This rotating piece takes torque from three planet gears and drives the ball screw of an underwater gripper. Datum: the gear-side face of its thrust bearing; plus is toward the jaw.

- Thrust bearing: 35 mm bore, 10 mm wide, from 0 to +10, kept on by a 35 × 1.5 mm circlip.
- Ball screw: 16 mm across, its shoulder at +3.7, then an 8.2 mm hexagon and an M8 × 1 end with a nut 13 mm across flats and 4 mm thick.
- Ball nut: 28 mm across; when the jaw is shut it comes right up to the screw's shoulder. Its flange stops at +19.2.
- Planets: on 4 mm pins at 14.4 mm radius, between −8.8 and −4.4.
- A fixed ring with a 50 mm bore surrounds the gear side.
- 10 kN along the axis, either way; 7.1 N m.
- Dry, greased. 100 a year.

Length is scarce, so the screw's nut dives into this piece. A 29 mm recess, 10.9 mm deep, sits inside the bearing seat and takes the ball nut when the jaw is shut.

That leaves a 3.8 mm web to carry the screw. The screw's shoulder bears on one side and the M8 nut pulls on the other, in a recess of its own. A broached hexagon takes the torque. I estimate about 290 MPa in the web at 10 kN, still to be tested; 7075-T6 yields near 500.

The 42 mm plate holds the planet pins in blind press holes, and its shoulder pushes the bearing when the jaw closes. When it opens, the circlip does. Under its groove 2 mm of wall remains, about 196 mm², or 51 MPa at 10 kN.

The part is round, so it is turned from both ends, reamed for the pins and then broached.

CAD program (OpenSCAD, mm):

```openscad
// Planetary carrier. Runs in the thrust bearing, and drives the ball screw by a hexagon.
// z rises toward the jaw; the brief's datum, the bearing's gear-side face, is at z = 50 (THRUST_Z).

$fn = 192;
eps = 0.01;

FIT = 0.02;
LEAD_IN = 0.4;
JAW_MOTOR_Z = 40.9;
GEAR_W = 9.1;
MODULE = 0.4;
SUN_TEETH = 12;
PLANET_TEETH = 60;
PLANETS = 3;
ORBIT_R = MODULE * (SUN_TEETH + PLANET_TEETH) / 2;
PLANET_Z = JAW_MOTOR_Z + 0.3;
PLANET_W = 4.4;
PLANET_PIN_SEAT = 3.7;
PLANET_PIN_HOLE = 3.97;
PLATE_Z = PLANET_Z + PLANET_W + 0.1;
PLATE_R = 21;
PLATE_CHAMFER = 0.3;
SPINDLE_NUT_R = 9.5;
SPINDLE_NUT_T = 4;
HEX_AF = 8.2;
THRUST_D = 35;  // bore
THRUST_B = 10;  // width
THRUST_Z = JAW_MOTOR_Z + GEAR_W;
THRUST_R = THRUST_D / 2;
CIRCLIP_GROOVE = [1.6, 1];  // width, depth
CIRCLIP_EDGE = 3;
SCREW_Z = 53.7;
WEB_Z = PLATE_Z + SPINDLE_NUT_T + 0.2;
NUT_R = 14;

// The corners of a groove in an outside diameter, with z rising.
function groove(r, z, width, depth) =
    [[r, z], [r - depth, z], [r - depth, z + width], [r, z + width]];

module spindle_section() {
    clip = THRUST_Z + THRUST_B;
    seat = THRUST_R + 0.007;  // m5
    bore = HEX_AF / 2 - 0.1;
    end = clip + CIRCLIP_GROOVE[0] + CIRCLIP_EDGE;
    polygon(concat(
        [
            [bore, WEB_Z],
            [SPINDLE_NUT_R, WEB_Z],
            [SPINDLE_NUT_R, PLATE_Z],
            [PLATE_R - PLATE_CHAMFER, PLATE_Z],
            [PLATE_R, PLATE_Z + PLATE_CHAMFER],
            [PLATE_R, THRUST_Z],
            [seat, THRUST_Z]
        ],
        groove(seat, clip, CIRCLIP_GROOVE[0], CIRCLIP_GROOVE[1]),
        [
            [seat, end - LEAD_IN],
            [seat - LEAD_IN, end],
            [NUT_R + 0.5, end],
            [NUT_R + 0.5, SCREW_Z],
            [bore, SCREW_Z]
        ]
    ));
}

module hexagon(af) {
    circle(r = af / 2 / cos(30), $fn = 6);
}

module planet_pin_holes() {
    for (k = [0 : PLANETS - 1])
        rotate([0, 0, k * 360 / PLANETS])
            translate([ORBIT_R, 0, PLATE_Z - eps])
                cylinder(d = PLANET_PIN_HOLE, h = PLANET_PIN_SEAT + eps);
}

difference() {
    rotate_extrude() spindle_section();
    translate([0, 0, WEB_Z - eps])
        linear_extrude(height = SCREW_Z - WEB_Z + 2 * eps)
            hexagon(HEX_AF + 2 * FIT);
    planet_pin_holes();
}
```
